A rover's wheel motor hangs beside the top of its leg, on a plate that also forms the inner wall of a belt case. x runs from the leg's middle toward the motor, y up from the wheel's axle.

- Leg: x = ±63. Its flat seat starts at y = 320; below that the leg stands proud.
- M8 screws that carry the leg pass at (±56, 330) and (±56, 425). The two at +56 have their heads on this plate, tightened to about 15 kN.
- Motor: axis (126, 386), 73 mm pilot, four M6 screws on a 69.6 mm square. It must shift 1 mm each way along x.
- A shaft collar of 19 mm turns at (0, 386).
- M5 screws from the case's outer wall end here at (166, 367) and (166, 405).
- A sliding rim surrounds it, with inside corners at (71, 298), (173, 341), (173, 431), (63, 440) and (−63, 440).
- Room: 12 mm thick.

The leg's screws decide the material. A 13 mm head over a 9 mm hole presses with 15,000 / 69 = 217 MPa, close to what 6061 yields at, so I take S355. It is laser-cut at 8 mm, drilled and zinc-plated.

The motor's shift is built into the holes. Its four screws have 8 mm holes, 1 mm free each way, and the pilot hole is 75.3 mm. Washers cover the larger holes. The shaft's collar passes through 24 mm.

The edge stays 0.3 mm inside the rim, so the rim slides off over it. Over the leg the plate ends at y = 320.5, above the proud part. Beside the leg it drops to 298.3, which gives more depth where the motor hangs. Two tapped M5 holes take the outer wall's screws.

CAD program (CadQuery, mm):

```python
"""Motor plate."""

from math import atan2, cos, sin, tan
import cadquery as cq

COVER_WALL = 3
MOTOR_PILOT = 73
MOTOR_BOLT = 69.6
MOTOR_HOLES = [(a * MOTOR_BOLT / 2, b * MOTOR_BOLT / 2) for a in (-1, 1) for b in (-1, 1)]
MOTOR_SHIFT = 1
SET_HOLE = 8
LEG_HALF = 63
LEG_WALL = 14
LEG_TOP = 443
FLARE_Y, LEDGE_Y = (245, 295), 320
CASE_T = 8
DRIVE_MOTOR_X, CASE_NOSE_X, CASE_NOSE_HALF = 126, 176, 48  # centres of belt 460-5M
COUNTER_Y = 386
WALL_X = LEG_HALF - LEG_WALL / 2
LEG_BOLT_Y = (330, 425)
LEG_BOLTS = [(s * WALL_X, y) for s in (-1, 1) for y in LEG_BOLT_Y]
GUARD_SCREWS = [(166, COUNTER_Y + y) for y in (-19, 19)]
CLEAR = {3: 3.4, 4: 4.5, 5: 5.5, 6: 6.6, 8: 9, 10: 11}

DRIVE_MOTOR_HOLES = [(DRIVE_MOTOR_X + x, COUNTER_Y + y) for x, y in MOTOR_HOLES]
RIM_ROOM = COVER_WALL + 0.3

# The belt case's edge, from the leg's ledge round the motor and back along the top.
nose_x = CASE_NOSE_X - RIM_ROOM
nose_low = COUNTER_Y - CASE_NOSE_HALF + RIM_ROOM
nose_high = COUNTER_Y + CASE_NOSE_HALF - RIM_ROOM
top = LEG_TOP - RIM_ROOM
slope = atan2(top - nose_high, nose_x - LEG_HALF)
bend = (20 - RIM_ROOM) * tan(slope / 2)  # from the corner to each end of its arc

result = (
    cq.Workplane("XY")
    .moveTo(-LEG_HALF, LEDGE_Y + 0.5)
    .lineTo(LEG_HALF + 0.5, LEDGE_Y + 0.5)
    .lineTo(LEG_HALF + 0.5, FLARE_Y[1] + RIM_ROOM)
    .lineTo(LEG_HALF + 8, FLARE_Y[1] + RIM_ROOM)
    .lineTo(nose_x, nose_low)
    .lineTo(nose_x, nose_high)
    .lineTo(LEG_HALF + bend * cos(slope), top - bend * sin(slope))
    .tangentArcPoint((LEG_HALF - bend, top), relative=False)
    .lineTo(-LEG_HALF, top)
    .close()
    .extrude(CASE_T / 2, both=True)
    .edges("|Z and >X")
    .fillet(12 - RIM_ROOM)
    .faces(">Z")
    .workplane(origin=(0, 0, 0))
    .pushPoints([(0, COUNTER_Y)])
    .hole(24)
    .pushPoints([(DRIVE_MOTOR_X, COUNTER_Y)])
    .hole(MOTOR_PILOT + 2 * MOTOR_SHIFT + 0.3)
    .pushPoints(DRIVE_MOTOR_HOLES)
    .hole(SET_HOLE)
    .pushPoints(GUARD_SCREWS)
    .hole(5)
    .pushPoints(LEG_BOLTS)
    .hole(CLEAR[8])
)
```
